Two swivels of a monitor arm each need a plain bearing at the mouth of a cast socket, so 60,000 a year.

Take the socket's mouth as datum. The socket is bored to 34 mm. The post that turns in it is 29.9 mm across and rises from a shoulder of about 42 mm, which must be held 2 mm from the mouth. One of the two posts has an R4 fillet at its root. A 5 mm screw enters the socket from the side, centred 20 mm deep; stay clear of it. A second bearing further in shares the load.

The bearing carries about 5.6 kN sideways and 230 N along the axis, turned slowly by hand and never oiled. It must stay in the socket when the post is lifted out.

Slow, dry turning suits moulded acetal. One flanged bush takes both loads: the 2 mm flange, 42 mm across, carries the weight and sets the gap, and the body carries the side load. The body is 14 mm long, which leaves 3.5 mm to the side screw. About 12 mm of its bore bears on the post, so the pressure is 5,600 / (29.9 × 12) = 16 MPa.

The mouth is rounded to R4 to clear the post's fillet.

A moulded bore needs draft, but a tapered bearing would touch at one end only. So the outside tapers by the same 0.6 degrees, from 34.35 mm, and the wall is an even 1.95 mm. Pressed into the 34 mm socket, the bush closes more at the flange than at the tip, and the bore comes out parallel at about 30.1 mm. A 0.5 mm chamfer starts it into the socket.

CAD program (CadQuery, mm):

```python
"""Post bush. Its mouth clears the fillet of the base's post. The wall is even, so pressing it in leaves the bore parallel. The flange seats at z = 0"""

import math

import cadquery as cq

COLLAR_D = 42
SOCKET_D = 34
FLANGE_T = 2
POST_FILLET = 4
POST_BUSH_D, POST_BUSH_WALL, POST_BUSH_L, POST_BUSH_DRAFT = SOCKET_D + 0.35, 1.95, 14, 0.6  # tight over its whole length


def slope(angle):
    return math.tan(math.radians(angle))


b, a, k, end = POST_BUSH_D / 2, POST_BUSH_D / 2 - POST_BUSH_WALL, slope(POST_BUSH_DRAFT), -POST_BUSH_L
bush = (
    cq.Workplane("XZ")
    .polyline([(a + FLANGE_T * k, FLANGE_T), (COLLAR_D / 2, FLANGE_T), (COLLAR_D / 2, 0), (b, 0), (b + end * k, end), (a + end * k, end)])
    .close()
    .revolve(360, (0, 0, 0), (0, 1, 0))
    .faces(">Z").edges(cq.selectors.RadiusNthSelector(0)).fillet(POST_FILLET)
    .faces("<Z").edges(cq.selectors.RadiusNthSelector(-1)).chamfer(0.5)
)

result = bush
```
